Please specify the filter cloth for the two side walls of a pool robot's fine debris basket. Everything above 70 microns must stay in the basket.

Each cloth is fixed to the flat inner face of a moulded ABS wall. Measured from the wall's centre line and down from the basket's rim, the flat is 128 wide and the inside floor lies 173 down. The wall has nine windows, three by three, each about 36 wide and 47 high with 5 mm bars between them. They fill the area from 58.5 left to 58.5 right and from 11.5 to 162 down.

A second basket slides in beside the cloth with 2.4 mm of room. When the cloth clogs, the pump draws on it with up to 10 kPa, about 17 N on each window, outward against the bars. It is hosed off daily and stays in chlorinated water. Total demand is 16,000 pieces a year.

A woven polyester with 60 micron openings holds back the 70 micron grains with a little in hand, and a weave hoses clean because dirt stays on its surface. At 0.3 mm it takes little of the 2.4 mm left for the inner basket.

One piece covers all nine windows. It is 127 mm wide and 159.4 mm high, which leaves a border of about 5 mm at the sides and 4.5 mm at top and bottom for the glue. The bars between the windows give further bonding lines, so no free span is larger than 36 x 47 mm. Because the cloth lies on the inside, the pump's suction presses it against the frame and does not peel it.

The corners are rounded to 3 mm, since a square corner is where a glued cloth starts to lift. A flat rectangle with no holes is cut from the roll with a steel-rule die.

The part in CadQuery (millimetres):

```python
"""Fine side mesh."""

import cadquery as cq

BAY_HALF, BAY_CORNER, BAY_TOP = 78, 14, 203
BASKET_WALL = 2.4
MESH_T = 0.3
BASKETS = {"fine": (0, 30, 0), "coarse": (-4.8, 36, BASKET_WALL)}  # size against the bay, floor, lift of the rim
MESH_CORNER = 3


def mesh_span(kind):
    """From where to where the mesh reaches, down the wall."""
    return -8, BASKETS[kind][1] + 8 - BAY_TOP - BASKETS[kind][2] - BASKET_WALL


kind = "fine"

half, (top, bottom) = BAY_HALF - BAY_CORNER, mesh_span(kind)
cloth = (
    cq.Workplane("XY")
    .center(0, (top + bottom) / 2)
    .rect(2 * half - 1, top - bottom)
    .extrude(MESH_T)
    .edges("|Z")
    .fillet(MESH_CORNER)
)

result = cloth
```
